Moving core of a valve solenoid, running in oil.

- It slides in an 18 mm bore that is honed steel and stainless.
- Datum: the pole's flat face. The armature stops 0.1 mm from it, on a loose shim 9 mm across, after a working stroke of 3.2 mm.
- The pole has a cup, 18.2 mm in bore, that reaches 2.8 mm out from the datum.
- An override pin's tip, 6 mm across, stands 31.8 mm from the datum. Leave 0.5 mm of free travel to it.
- A push pin of 4.02 mm diameter, its last 1 mm tapered to 3.5 mm, is fixed in the front and passes on up to 56 N of spring force.
- It must shift quickly, must not trap oil and must not cling to the tube.
- 20,000 a year.

The stops fix the length: 31.8 - 0.1 - 3.2 - 0.5 = 28 mm. At 17.9 mm across it has 0.05 mm of play all round in the tube and enters the pole's cup freely.

That thin gap passes hardly any oil, so two lengthwise holes of 3 mm let it through. They lie at radius 6.2 mm, which keeps them clear of both the shim and the override pin.

The push pin is pressed 0.02 mm tight into a 4 mm seat, reamed 5.5 mm deep. It stands on the seat's floor at 6 mm, so the thrust does not rest on the press fit.

Free-cutting steel is magnetic enough and quick to turn, and nothing is welded to this piece. The outside is ground centreless. A coat of non-magnetic electroless nickel keeps the steel from touching the tube and clinging to it.

The model, in build123d:

```python
"""Armature. z runs from its front face, which rests 3.3 mm from the pole's flat face, toward the override pin."""

from build123d import *

LOW = (Align.CENTER, Align.CENTER, Align.MIN)
TUBE_BORE = 18
ARMATURE_D, ARMATURE_L, ARMATURE_EDGE, OIL_HOLE_D, OIL_HOLE_R = TUBE_BORE - 0.1, 28, 0.2, 3, 6.2
PIN_D = 4
PIN_SEAT = 6
PIN_REAMED = 5.5

with BuildPart() as armature:
    Cylinder(ARMATURE_D / 2, ARMATURE_L, align=LOW)
    chamfer(armature.edges().filter_by(GeomType.CIRCLE), ARMATURE_EDGE)
    with PolarLocations(OIL_HOLE_R, 2):
        Hole(OIL_HOLE_D / 2)
    with Locations(Rot(180, 0, 0)):
        CounterBoreHole(PIN_D / 2 - 0.1, PIN_D / 2, PIN_REAMED, PIN_SEAT)

result = armature.part
```
